Design the fixed stop for a robot's elbow. It stands on top of the inner arm, on the side toward the shoulder, and is hit from both sides in turn.

Datum: elbow axis and the arm's top face. Angles count from the line to the shoulder.
- The striker is a steel screw head, 13 mm across, at 61.5 mm radius and 4 to 12 mm above the arm.
- A rubber buffer about 20 mm long goes on each side, with its free face at 31 degrees.
- A hub of 54.5 mm radius stands inside; the turning ring above leaves 16 mm of height.
- The arm's skin is 8 mm of aluminium.
- A crash brings up to 6 kN along the circle.
- Indoors, dusty. 400 a year.

A buffer 20 mm long takes 19 degrees at the striker's radius, which leaves the block 12 degrees to either side of the centre line. It is a ring sector from 56 to 78 mm radius, so it clears the hub by 1.5 mm. Its radial end faces back the buffers over their whole width. At 12 mm high it covers the striker's full depth, and still leaves 4 mm under the turning ring.

Two M5 screws hold it, threaded into the arm's skin. If they took the 6 kN in shear alone, it would be 6,000 / 28 mm² = 210 MPa, which hard socket screws bear easily. Their heads are sunk 5.4 mm, so the ring above passes freely.

C45 keeps its shape under repeated blows where aluminium would bruise round the screws. The block is milled from bright flat bar, with 1 mm corners, and blackened against rust.

CAD program (FreeCAD, mm):

```python
"""Elbow stop."""

import math
import FreeCAD as App
import Part
from FreeCAD import Vector

CLEAR = {3: 3.4, 4: 4.5, 5: 5.5, 6: 6.6, 10: 11}  # ISO 273 clearance holes
COUNTERBORE = {3: (6, 3.4), 4: (8, 4.4), 5: (9.5, 5.4), 6: (11, 6.6)}  # diameter and depth, for ISO 4762 heads


def polar(radius, degrees):
    return radius * math.cos(math.radians(degrees)), radius * math.sin(math.radians(degrees))


def both_sides(*spots):
    return [(x, side * y) for x, y in spots for side in (1, -1)]


STOP_H = 12
STOP_CORNER = 1
ELBOW_STOP = dict(r0=56, r1=78, angle=12, m=5, screws=both_sides(polar(67, 5.5)))


def disc(d, z0, z1, at):
    """A round step or bore between two heights, at each of the spots."""
    return [Part.makeCylinder(d / 2, abs(z1 - z0), Vector(x, y, min(z0, z1))) for x, y in at]


def sunk_holes(shape, spots, m, head_z, far_z):
    """Clearance holes with a counterbore in the face at head_z."""
    d, deep = COUNTERBORE[m]
    shape = shape.cut(disc(CLEAR[m], head_z, far_z, spots))
    return shape.cut(disc(d, head_z, head_z + math.copysign(deep, far_z - head_z), spots))


def sector(r0, r1, half_angle):
    o0, o1, o2 = [Vector(*polar(r1, a), 0) for a in (-half_angle, 0, half_angle)]
    i0, i1, i2 = [Vector(*polar(r0, a), 0) for a in (-half_angle, 0, half_angle)]
    outer = Part.Arc(o0, o1, o2).toShape()
    inner = Part.Arc(i2, i1, i0).toShape()
    return Part.Face(Part.Wire([outer, Part.makeLine(o2, i2), inner, Part.makeLine(i0, o0)]))


stop = ELBOW_STOP

block = sector(stop["r0"], stop["r1"], stop["angle"]).extrude(Vector(0, 0, STOP_H))
corners = [e for e in block.Edges if e.BoundBox.ZLength > STOP_H / 2]
block = block.makeFillet(STOP_CORNER, corners)
block = sunk_holes(block, stop["screws"], stop["m"], STOP_H, 0)

result = block
Part.show(result)
```
